Under one end of a robot track hangs a cable box made from a length of steel square tube, 200 mm outside with a 5 mm wall. Its open lower end needs a flat seat for a removable socket panel, 210 mm square, and that seat is the part wanted here. All positions are from the tube's centre. The panel has eight 5.5 mm holes on a square grid at 0 and ±89 mm, without the centre one, and its M5 x 12 screws come from below. It is 5 mm thick and lies on a foam gasket squeezed to 2 mm. The backs of the sockets stand up into the box as far as 80 mm from the centre. Dust and splashes from the floor must stay out, and the panel comes off for service. We need 150 a year.

A tube's 5 mm edge is too narrow to seal on or to tap, so the box gets a frame welded to its end. It is laser-cut from 5 mm S235, the same steel as the tube, and zinc-plated together with it.

The frame is 210 mm square like the panel. It stands 5 mm outside the tube, which leaves a ledge for the weld. The opening is 164 mm, so sockets 80 mm off centre pass with 2 mm to spare. Between opening and outer edge there is a flat land 23 mm wide for the gasket.

Eight M5 threads go right through at 0 and ±89 mm. They lie inside the tube's wall, with 3.5 mm between thread and wall. The screws use 5 mm in the panel and 2 in the gasket, so their last 5 mm fill the frame's thread exactly.

CAD program (build123d, mm):

```python
"""Socket box rim."""

from typing import NamedTuple
from build123d import *

DOWN = (Align.CENTER, Align.CENTER, Align.MAX)
CUT = Mode.SUBTRACT
PITCH = {3: 0.5, 4: 0.7, 5: 0.8, 6: 1, 8: 1.25, 10: 1.5, 12: 1.75, 16: 2}
CORE = {3: 2.5, 4: 3.3, 5: 4.2, 6: 5, 8: 6.8, 10: 8.5, 12: 10.2, 16: 14}
FINE = 1.5  # the pitch of fine threads
REAM_STOCK, REAM_RUN = 0.3, 2  # the drill is this much smaller and deeper than the reamer


class Holes(NamedTuple):
    """A pattern of like holes: their mouths, and the way out of the metal."""
    at: list
    out: Vector
    d: float
    depth: float
    kind: str = "drill"  # drill, tap, ream, flat, or jig (reamed down to the drill's point)
    blind: bool = False
    head: tuple = ()  # counterbore: diameter, depth
    sink: float = 0  # 90 degree countersink
    fine: bool = False
    run_out: int = 3  # a blind thread's drill goes this many pitches deeper

    @property
    def pitch(self):
        return FINE if self.fine else PITCH[self.d]

    def seats(self, lift=0):
        """Where the screws' heads bear."""
        return [Location(Plane(p + self.out * (lift - (self.head[1] if self.head else 0)), z_dir=self.out)) for p in self.at]

    def facing(self, lift):
        """The seats of a pair of pins, with x along the line between them."""
        return [Location(Plane(p + self.out * lift, x_dir=self.at[1] - self.at[0], z_dir=self.out)) for p in self.at]

    def pilot(self):
        """Diameter and depth of the drill."""
        if self.kind == "tap":
            return self.d - FINE if self.fine else CORE[self.d], self.depth + self.run_out * self.pitch * self.blind
        if self.kind in ("ream", "jig"):
            return round(self.d - REAM_STOCK, 1), self.depth + REAM_RUN * self.blind * (self.kind == "ream")
        return self.d, self.depth


def z_holes(z, way, points, *size, **more):
    return Holes([Vector(x, y, z) for x, y in points], Vector(0, 0, way), *size, **more)


def pierce(*patterns):
    """Cuts the patterns into the part that is being built."""
    for h in patterns:
        with Locations(*[Plane(p, z_dir=h.out) for p in h.at]):
            for d, depth in {(h.d, h.depth), h.pilot(), h.head or (h.d, h.depth)}:
                Cylinder(d / 2, depth, align=DOWN, mode=CUT)
            if h.kind == "jig" or h.kind == "drill" and h.blind:
                with Locations((0, 0, -h.depth)):
                    Cone(0, h.pilot()[0] / 2, 0.3 * h.pilot()[0], align=DOWN, mode=CUT)
            if h.sink:
                Cone(0, h.sink / 2, h.sink / 2, align=DOWN, mode=CUT)


def row(n, pitch, middle=0):
    return [middle + (k - (n - 1) / 2) * pitch for k in range(n)]


def grid(xs, ys):
    return [(x, y) for x in xs for y in ys]


INLET_W = 200
INLET_OPEN = 164
PANEL_W, PANEL_T, PANEL_BOLTS = INLET_W + 10, 5, [p for p in grid(row(3, 89), row(3, 89)) if any(p)]
RIM_HOLES = z_holes(0, -1, PANEL_BOLTS, 5, PANEL_T, "tap")


def panel_frame(t):
    with BuildSketch() as outline:
        RectangleRounded(PANEL_W, PANEL_W, 12)
        RectangleRounded(INLET_OPEN, INLET_OPEN, 6, mode=CUT)
    extrude(outline.sketch, t)


with BuildPart() as rim:
    panel_frame(PANEL_T)
    pierce(RIM_HOLES)

result = rim.part
```
